A drawer in a sideboard has to stop with its front flush when it is pushed home. The stop sits on the rail under the drawer.

Measured from the case's front face and the rail's top surface:

- The drawer front's inner face must come to rest 24 mm back. Its lower edge is 1.5 mm above the rail.
- The rail is wood, 64 mm deep.
- The drawer's sides are 419 mm apart inside and run down to 1.5 mm above the rail.
- The drawer's bottom passes 10 mm above the rail, and 1.5 mm lower while the drawer is being fitted.
- A hard push delivers 200 N.

The stop is fitted through the drawer opening once the case is built. Each cabinet has three drawers, so 1200 are needed a year.

The room under the drawer is 8.5 mm at worst, so the stop is a flat strip of acacia, 7 mm thick. It catches 5.5 mm of the drawer front and still clears the bottom by 1.5 mm during fitting.

A length of 400 mm leaves 9.5 mm to each drawer side. The front meets it along nearly its whole inner width, so it shuts square. Contact pressure is 200 / (400 × 5.5) ≈ 0.1 MPa.

The strip is 40 mm deep. With its front edge at 24 mm, its back edge is flush with the rail's at 64 mm, which gives the fitter an edge to line up.

It is glued and held by two 4 mm countersunk screws, 300 mm apart, so no clamp is needed inside the case. The strip is planed to section, cut and drilled.

CAD program (FreeCAD, mm):

```python
"""Closing stop.

The origin is the middle of the underside, on the rail's top surface and 44 mm behind the
case's front face; -Y points to the front. FRONT, INNER_FRONT and SHUT_Y are measured
from the middle of the sideboard's 400 mm depth.
"""

import FreeCAD as App
import Part
from FreeCAD import Vector


def about(size, middle=0):
    """The two limits of a size that is centred on a place."""
    return middle - size / 2, middle + size / 2


DEPTH = 400
OVERHANG = 32
FRONT = OVERHANG - DEPTH / 2
FRAME_D = 64
INNER_FRONT = FRONT + FRAME_D
FRONT_T = 18
BORDER_T = 6
SHUT_Y = FRONT + BORDER_T + FRONT_T
CLOSING_L, CLOSING_T, CLOSING_SCREWS = 400, 7, about(300)
CLOSING_D = INNER_FRONT - SHUT_Y
STRIP_SCREW = (4, 25)
CLEAR = {3: 3.5, 4: 4.5}

stop = Part.makeBox(
    CLOSING_L, CLOSING_D, CLOSING_T, Vector(-CLOSING_L / 2, -CLOSING_D / 2, 0)
)

hole_r = CLEAR[STRIP_SCREW[0]] / 2
head_r = STRIP_SCREW[0]
sink = head_r - hole_r  # 90 degree countersink
for x in CLOSING_SCREWS:
    stop = stop.cut(Part.makeCylinder(hole_r, CLOSING_T, Vector(x, 0, 0)))
    stop = stop.cut(Part.makeCone(hole_r, head_r, sink, Vector(x, 0, CLOSING_T - sink)))

result = stop
Part.show(result)
```
